Each arm of a spraying drone ends in a lamp, so that the pilot can see at dusk where the craft's edges are. I need the clear cover, which also closes the tube.

Datum is the tube's end face; distances run outward along its axis. The tube is 30 mm outside with a 2 mm wall, and its bore may scatter by a tenth or so. Two 3.1 mm holes, left and right, lie 5 mm back from the end, for nylon snap rivets. Above the tube the motor mount's platform ends flush with it, 46 mm wide and from 13 to 18 mm above the tube's axis.

The light is a 1 W LED on a round board 25 mm in diameter and 1.6 thick. It goes into the tube with the cover, facing outward, and is glued to it. The LED stands 4 mm proud of its board.

Nothing limits the cover outward, but folded arms get knocked in a trailer. Chemical mist, sun and dust. 1,800 pieces a year.

Clear and tough against knocks means polycarbonate, and at 1,800 a year it is injection moulded. The plain grade yellows in the sun, so I choose a UV-stabilised one. The mist remains its weak spot: solvents in some crop sprays craze polycarbonate, first of all round drilled holes. The covers must be rinsed with water after each day's spraying, and a crazed one replaced.

A spigot of 25.8 mm goes 10 mm into the 26 mm bore, with slight taper. The LED board is glued across its inner end, so lamp and cover go in as one. A 27 mm dome begins at the tube's end face, where its small shoulder stops the cover, and projects 16 mm. The light thus leaves to the sides as well as forward.

Round the dome is a skirt, 36 mm wide, 47 high and 10 deep, drawn down into a chin. It widens the glowing shape and covers the tube's edge. Walls run from about 1.7 mm at the spigot's end to 2.8 in the dome's side, and the skirt has 4 degrees of draft.

The skirt's open edge starts 0.5 mm outward from the shoulder, which leaves that gap to the end of the motor mount's platform. Level with the shoulder, it would touch the platform. A mount that stands a few tenths proud would then stop the cover before its shoulder does, and the rivet holes would miss each other.

The two rivet holes lie across the mould's opening direction. I drill them after moulding, 3.1 mm wide and 5 mm behind the shoulder, and the tool needs no side cores.

CAD program (OpenSCAD, mm):

```openscad
// Lamp lens.

$fn = 96;

BOND = 0.05;  // a quarter of the spigot's play in the bore
TUBE_D = 30;
TUBE_WALL = 2;
LENS_W = 36;
LENS_CHIN = 11;
LENS_SKIRT = 10;
LENS_DOME = 16;
LENS_DOME_D = 27;
LENS_WALL = 1.8;
LENS_SPIGOT = 10;
RIVET_BACK = 5;  // a snap rivet at each side holds the lamp
RIVET_HOLE = 3.1;
SPIGOT_D = TUBE_D - 2 * TUBE_WALL - 4 * BOND;  // room for the scatter of a wrapped tube's bore
LENS_DRAFT = 4;
LENS_GAP = 0.5;  // from the motor mount's platform to the skirt's edge, so that the shoulder stops the lens
eps = 0.01;

// Skirt of a tip lamp, as a solid; z runs outward from the tube's end, y up.
// below lengthens it past the skirt's edge, along the draft.
module lens_body(inset, below = 0) {
    r = LENS_W / 2 - inset;
    h = LENS_SKIRT - inset;
    fillet = 2.5 - inset;
    fillet_x = r - (h - fillet) * tan(LENS_DRAFT) - fillet / cos(LENS_DRAFT);
    fillet_z = LENS_GAP + h - fillet;
    steps = 16;

    hull()
        for (y = [0, -LENS_CHIN])
            translate([0, y, 0])
                rotate_extrude()
                    polygon(concat(
                        [[0, LENS_GAP - below], [r + below * tan(LENS_DRAFT), LENS_GAP - below]],
                        [for (i = [0:steps])
                            let (a = LENS_DRAFT + (90 - LENS_DRAFT) * i / steps)
                            [fillet_x + fillet * cos(a), fillet_z + fillet * sin(a)]],
                        [[0, LENS_GAP + h]]
                    ));
}

// Radius and height of the dome and the spigot that goes into the tube: outside, then inside.
spigot = SPIGOT_D / 2;
dome = LENS_DOME_D / 2;
outside = [
    [0, -LENS_SPIGOT],
    [spigot - 0.15, -LENS_SPIGOT],
    [spigot, 0],
    [dome, 0],
    [dome + 0.15, LENS_SKIRT - 1],
    [dome - 1, LENS_DOME - 2],
    [dome - 3.5, LENS_DOME],
    [0, LENS_DOME]
];
inside = [
    [0, -LENS_SPIGOT - eps],
    [0, LENS_DOME - LENS_WALL],
    [dome - 4.2, LENS_DOME - LENS_WALL],
    [dome - 2.7, LENS_DOME - 3],
    [spigot - LENS_WALL, -LENS_SPIGOT],
    [spigot - LENS_WALL, -LENS_SPIGOT - eps]
];

module lens_as_moulded() {
    difference() {
        union() {
            difference() {
                lens_body(0);
                lens_body(LENS_WALL, below = eps);
            }
            rotate_extrude() polygon(outside);
        }
        rotate_extrude() polygon(inside);
    }
}

difference() {
    lens_as_moulded();
    translate([0, 0, -RIVET_BACK])
        rotate([0, 90, 0])
            cylinder(h = TUBE_D, d = RIVET_HOLE, center = true);
}
```
